- Lies between a drone's battery and the metal tray that it is strapped to. It must stop the pack from creeping and protect its soft sleeve.
- Datum: tray centre, X aft.
- Battery: 113 x 73 mm, 880 g, lower edges rounded to 3 mm, centred at X 7.
- Tray: has a cross-shaped window at its centre, 50 x 37 mm joined with 34 x 62 mm, with cut edges. Plugs below are reached through it. Under the pack's aft end, from X 56 to 65.3, the tray is only 65 mm wide.
- Straps: slots centred at X -34 and 41, 20 mm long, their inner edges 35.25 mm to each side of the centre line.
- Height over the pack is short: no more than 1 mm for this part.
- Warm, sometimes damp; the battery is changed every flight.
- 2,500 a year.

The pad needs grip, softness and very little height. Silicone sheet 0.5 mm thick grips the sleeve, stands the battery's warmth and damp, and takes half of the room allowed. It sticks to the tray, so it stays put when the pack is pulled out.

The outline is 109 x 70 mm, centred under the pack. The pack's rounded edges leave a flat of 107 x 67 mm, so no edge of the resting face touches metal. The width also stops 0.25 mm short of the strap slots. Aft of X 56 the tray is narrower than the pad, whose two corners there overhang it by 2.5 mm over a length of 5.5 mm, with their sticky side bare. They stay, because the pack's flat crosses the tray's cut edge there too.

The middle is cut out in the shape of the tray's window, so the plugs stay within reach. The cut-out is 0.5 mm smaller all round than the window. That lip of silicone covers the metal's cut edge, where the sleeve would otherwise chafe.

It is a flat shape with one opening, so one die cuts it from self-adhesive sheet.

CAD program (FreeCAD, mm):

```python
"""Pack pad."""

import FreeCAD as App
import Part
from FreeCAD import Vector

BATTERY_AT = 7
TRAY_WINDOWS = [(50, 37), (34, 62)]  # over the flight controller, and over its plugs
PACK_PAD = (109, 70, 0.5)  # self-adhesive and non-slip, so that the pack's sleeve touches no metal


def centred_box(length, width, height, x=0):
    return Part.makeBox(length, width, height, Vector(x - length / 2, -width / 2, 0))


def fillet_upright_edges(shape, radius):
    upright = [e for e in shape.Edges if e.BoundBox.ZLength > 0.1]
    return shape.makeFillet(radius, upright)


def tray_window(height, margin=0):
    first, second = [
        centred_box(length + 2 * margin, width + 2 * margin, height)
        for length, width in TRAY_WINDOWS
    ]
    window = first.fuse(second).removeSplitter()
    return fillet_upright_edges(window, 2)


def pack_pad():
    """It overlaps the cut edge of the tray's window."""
    pad = fillet_upright_edges(centred_box(*PACK_PAD, x=BATTERY_AT), 3)
    return pad.cut(tray_window(PACK_PAD[2], -0.5))


result = pack_pad()
Part.show(result)
```
